A toothed belt pulls a loading plate to and fro. The belt runs under a sheet cover, while the plate's side angle lies above and beside it. This part links the two. Datum: the middle of the belt's upper face, x outward, y along the belt.

- Belt: 16 mm wide. A toothed clamping plate, 42 x 80 mm, presses it up from below with four M5 screws at x = ±15, y = ±25, which reach 9.5 mm above the datum.
- Side angle: its underside is at z = 30.3, with M6 screws at x = 28, y = ±25, reaching 10 mm down.
- The cover's sheet lies 14.8 mm above the belt and ends at x = 18.
- A table rail's face stands at x = 38.
- Pull: 500 N along the belt.
- 80 a year.

The part has to reach in under the cover and then climb past its edge, so it is an L, milled from a 6061-T6 block and 80 mm long to match the clamping plate.

The foot is 10 mm thick. That gives the M5 screws a full thread and leaves 4.8 mm under the cover's sheet. It is 42 mm wide over the belt, with four M5 threads right through.

The upright is 14 mm thick, from x = 21 to 35, so it keeps 3 mm from both the cover's edge and the table rail. That leaves 4 mm of metal on each side of the two M6 threads in its top, which are 14 mm deep.

The pull acts 30 mm below the joint. Screws 50 mm apart take that as about 300 N each, so room and threads set the sizes, not strength.

The model, in CadQuery:

```python
"""Upper clamp. Hangs from the carrier angle and reaches in under the red cover; the origin lies in the middle of the belt's back."""

import cadquery as cq

PITCH = {3: 0.5, 4: 0.7, 5: 0.8, 6: 1, 8: 1.25, 10: 1.5, 12: 1.75, 16: 2}
RAILS = {20: dict(top=30)}
PROFILE = 50
HALF = PROFILE / 2
TABLE_H = 800
MID_Z = 595
UPPER_SEAT = TABLE_H + RAILS[20]["top"]
BELT_BACK = 2
PULLEY_OD = 61.8
BELT_LAND = PULLEY_OD / 2 + 0.1
PILLOW_H = 33.3
PACKER_T = 10
RISE = 240
SHAFT_Z = MID_Z - HALF - PACKER_T - PILLOW_H
WHEEL_Z = SHAFT_Z + RISE
WHEEL_X = 1098
WHEEL_TRACKS = (11, 39)
DRIVE_BELT_X, BELT_X = (WHEEL_X + track for track in WHEEL_TRACKS)
CLAMP_L = 80
CLAMP_W = 42
CLAMP_HOLES = [(x, y) for x in (-15, 15) for y in (-25, 25)]
HANGER_X, HANGER_T, HANGER_HOLES = 1165, 14, (-25, 25)


def tapped(body, m, points, z, depth):
    """Blind threads, with the tap drill three pitches deeper."""
    pitch = PITCH[m]
    return (
        body.copyWorkplane(cq.Workplane("XY", origin=(0, 0, z)))
        .pushPoints(points)
        .circle(m / 2)
        .cutBlind(-depth)
        .pushPoints(points)
        .circle(round(m - pitch + 0.01, 1) / 2)
        .cutBlind(-(depth + 3 * pitch))
    )


BELT_OUT = BELT_LAND + BELT_BACK

x, top, foot = HANGER_X - BELT_X, UPPER_SEAT - WHEEL_Z - BELT_OUT, 10
clamp = (
    cq.Workplane("XZ")
    .polyline([
        (-CLAMP_W / 2, 0),
        (x + HANGER_T / 2, 0),
        (x + HANGER_T / 2, top),
        (x - HANGER_T / 2, top),
        (x - HANGER_T / 2, foot),
        (-CLAMP_W / 2, foot),
    ])
    .close()
    .extrude(CLAMP_L / 2, both=True)
)
clamp = tapped(clamp, 6, [(x, y) for y in HANGER_HOLES], top, 14)
clamp = (
    clamp.copyWorkplane(cq.Workplane("XY"))
    .pushPoints(CLAMP_HOLES)
    .circle(5 / 2)
    .cutBlind(foot)
)

result = clamp
```
